Oil that drains through a pump's upper bearing must not run down the shaft into the motor below. This part spins with the shaft and sends the oil into a fixed trough.
- Datum: the shaft's shoulder, 30 across, facing up. The part is clamped between it and the bearing's inner ring, 3 mm above.
- Shaft seat: 25.01. Inner ring: 32 across its land.
- Fixed standpipe round the shaft: 34 outside, its top 1 mm below the datum.
- Trough: from 34 to 46 diameter, its floor 5 mm below the datum.
- Housing bore above the trough: 47.3.
- 13,500 rpm, warm mineral oil, fore-vacuum. 200 pieces a year.

The clamped faces set how squarely the bearing sits, so I turn the part from 304 with bore and faces true to each other. The bore is 25.04 mm, an easy slide on the seat, and the upper face is 32 mm across to match the inner ring's land.

From there the top slopes down to a 42 mm rim, so oil runs outward. At 13,500 rpm the rim moves at 30 m/s and throws it off. The rim stays 2 mm clear of the trough's outer wall and 2.65 mm clear of the housing above it.

A skirt, 36 mm inside, hangs 2 mm below the shoulder. It overlaps the standpipe by 1 mm with 1 mm of radial clearance, so oil would have to climb inward against the spin to reach the motor. It ends 3 mm above the trough's floor, which leaves room for oil to drain.

The part in build123d (millimetres):

```python
"""Slinger. Clamped under the upper inner ring, it throws that bearing's oil into the fixed trough."""

from build123d import *

SLIP = 0.08
UPPER_D = 25
UPPER_RACE_D = 32
SLINGER_D = 42
SLINGER_T = 3
SLINGER_SKIRT = (36, 2)


def turned(*corners, mode=Mode.ADD):
    """Revolves a half section; a corner is (diameter, z) or (diameter, z, chamfer)."""
    with BuildSketch(Plane.XZ) as half:
        Polygon([(d / 2, z) for d, z, *_ in corners], align=None)
        for d, z, size in (corner for corner in corners if len(corner) == 3):
            chamfer(half.vertices().sort_by_distance((d / 2, z, 0))[0], size)
    revolve(half.sketch, Axis.Z, mode=mode)


skirt_bore, drop = SLINGER_SKIRT
with BuildPart() as slinger:
    turned((UPPER_D + SLIP / 2, 0), (skirt_bore, 0), (skirt_bore, -drop), (SLINGER_D, -drop), (SLINGER_D, 0.5),
           (UPPER_RACE_D, SLINGER_T - 1), (UPPER_RACE_D, SLINGER_T), (UPPER_D + SLIP / 2, SLINGER_T))

result = slinger.part
```
